Between a tractor's offset gearbox and its left rear wheel runs the axle's longer housing, 150 a year. Distances are from its gearbox end.

- Length between the shoulders of its neighbours: 377 mm. Both are welded on, each with a plug of 92 mm diameter and 30 long. The shoulder at the wheel end is 106 mm in diameter.
- A half shaft of 44 mm turns inside.
- The spring's saddle, centred at 312, and its round clamps fit 108 mm outside diameter.
- A 12 mm brake bracket with a 106.3 mm bore goes on from the wheel end and stops at 361.
- A torque rod's lugs are welded on round 207.
- Both wheels push up with 29 kN at worst, this one 140 mm beyond the outer end. Drive torque twists the tube with 4 kN·m between gearbox and lugs.
- Underbody, with salt.

The spring clamps fix the outside at 108 mm, so I start from S355 tube of that size with a 10 mm wall. It welds well, and the shaft passes its 88 mm bore with 22 mm all round.

Bending is greatest from the spring inward: 29 kN × 205 mm = 5.9 kN·m, or 86 MPa. The drive's twist gives 29 MPa in shear nearer the gearbox.

The raw bore isn't true enough to line up two welded ends, so both are bored to 92 mm, 32 deep, and run back to the raw bore in a short taper. The last 16 mm outside are turned to 106, which leaves a shoulder at 361 for the brake bracket to stop against. That is the thinnest place, with a 7 mm wall. There the moment reaches 4.5 kN·m, and the stress about 89 MPa. The bored gearbox end sees the full 5.9 kN·m and about 102 MPa. The drive's twist adds 34 MPa in shear there, and together they make about 118 MPa, the most in the tube and a third of the steel's yield strength.

The wheel end meets a shoulder of its own diameter. With only a 0.5 mm chamfer there, a weld from outside wouldn't go through the 7 mm wall that carries the wheel. So that outer edge has a bevel of 5 mm at 45 degrees, which leaves 1.5 mm at the root to melt through; the weld is then ground flush, and the brake bracket slid on over it.

CAD program (FreeCAD, mm):

```python
"""Long axle tube."""

import math

import FreeCAD as App
import Part
from FreeCAD import Vector

AXLE_TUBE_D, AXLE_TUBE_WALL = 108, 10
GEARBOX_Y = -60  # the gearbox's middle lies 60 to the right of the tractor's, from which TUBE_END and CALIPER_Y are measured
CASE_FACE = 105
TUBE_FLANGE_T, TUBE_END, TUBE_BORE, TUBE_PLUG, BRACKET_SEAT_D = 18, 440, 92, 30, 106  # the tube is bored and turned where something fits it
CALIPER_Y = 424
WELD_BEVEL = 5  # on the wheel end's outer edge, so that the weld goes through the wall; it is ground flush before the brake bracket goes on
TUBE_R = AXLE_TUBE_D / 2
LONG_TUBE_L = TUBE_END - CASE_FACE - TUBE_FLANGE_T - GEARBOX_Y


def axle_tube_section(length):
    raw, bore, deep, seat = TUBE_R - AXLE_TUBE_WALL, TUBE_BORE / 2, TUBE_PLUG + 2, length - TUBE_END + CALIPER_Y
    return [(bore, 0, 0.5), (TUBE_R, 0), (TUBE_R, seat), (BRACKET_SEAT_D / 2, seat), (BRACKET_SEAT_D / 2, length, WELD_BEVEL), (bore, length, 0.5), (bore, length - deep),
            (raw, length - deep - 4), (raw, deep + 4), (bore, deep)]


def chamfered(section):
    """A turned section with its chamfers as corners of their own."""
    points = []
    for k, corner in enumerate(section):
        if len(corner) == 2:
            points.append(corner)
            continue
        for other in (section[k - 1], section[(k + 1) % len(section)]):
            share = corner[2] / math.dist(corner[:2], other[:2])
            points.append((corner[0] + (other[0] - corner[0]) * share, corner[1] + (other[1] - corner[1]) * share))
    return points


def turned(section):
    points = [Vector(r, 0, z) for r, z in chamfered(section)]
    profile = Part.Face(Part.makePolygon(points + points[:1]))
    return profile.revolve(Vector(0, 0, 0), Vector(0, 0, 1), 360)


def make_long_axle_tube():
    return turned(axle_tube_section(LONG_TUBE_L))


result = make_long_axle_tube()
Part.show(result)
```
